The wire-feed roll of a welding tractor is held on its hub by this part, which comes off when a worn roll is changed. Datum: the roll's outer face, measured outward.

The roll is 40 mm in diameter, with its wire groove 5 mm inside the datum. The hub is nylon. It ends 11 mm out and has a male M22 x 1.5 thread from 2 to 11 mm. Tightening must draw roll, spacer and bearing together; keys carry the drive torque. A 12 mm shaft, connected to the frame, passes through the hub and sticks out far beyond it.

The roll is at welding voltage, and that must not get closer to the shaft through your part. Flux dust settles everywhere. The feeder's jaws leave a radius of 27 mm; its foot, behind the roll, leaves only 23 mm and reaches 4.5 mm out. Make sixty a year.

A metal cap would bring the roll's voltage out along the hub, within 5 mm of the earthed shaft, where dust could bridge the gap. Acetal insulates, turns cleanly and takes a thread well enough for a part that only clamps.

The cap is 12 mm long. Its first 3 mm are bored to 23 mm, to pass the unthreaded start of the hub, so that the cap seats on the roll and not on the thread's run-out. Then 8 mm of M22 x 1.5 follow. The last millimetre opens to 33 mm, which leaves the hub's end just below the rim.

Beside the roll the cap is 38 mm across, 1 mm inside the roll's rim all round. Further out it widens to 41 mm for the hand, well inside the jaws and 2.5 mm clear of the foot. The rim is smooth, so the cap is tightened by hand only.

The part in build123d (millimetres):

```python
"""Roll cap."""

from functools import cache
from build123d import *

edge = 0.5  # lead-in on turned corners
roll_bore = 22


def turned(start, outside, inside=(), broken=edge):
    """Half section of a round piece. Outside and inside are steps (d, up to z) or tapers (d, to d, up to z) from start on."""

    def corners(steps):
        z, found = start, []
        for *d, to in steps:
            found += [Vector(d[0] / 2, 0, z), Vector(d[-1] / 2, 0, z := to)]
        return found

    ring = corners(outside) + corners(inside or [(0, outside[-1][-1])])[::-1]
    ring = [p for p, q in zip(ring, ring[1:] + ring[:1]) if (p - q).length > 1e-6]
    points = []
    for a, b, c in zip(ring[-1:] + ring[:-1], ring, ring[1:] + ring[:1]):
        back, ahead = a - b, c - b
        size = min(broken, round(0.3 * min(back.length, ahead.length), 1))
        square = abs(back.normalized().dot(ahead.normalized())) < 1e-6
        if square and b.X > 0 and size > 0.15 and back.cross(ahead).Y > 0:
            points += [b + back.normalized() * size, b + ahead.normalized() * size]
        else:
            points.append(b)
    return Face(Wire.make_polygon(points))


cap_t = 12


@cache
def make_roll_cap():
    with BuildPart() as cap:
        revolve(turned(0, [(38, 4), (41, cap_t)], [(roll_bore + 1, 3), (roll_bore, cap_t - 1), (33, cap_t)], 0.8), Axis.Z)
    return cap.part


result = make_roll_cap()
```
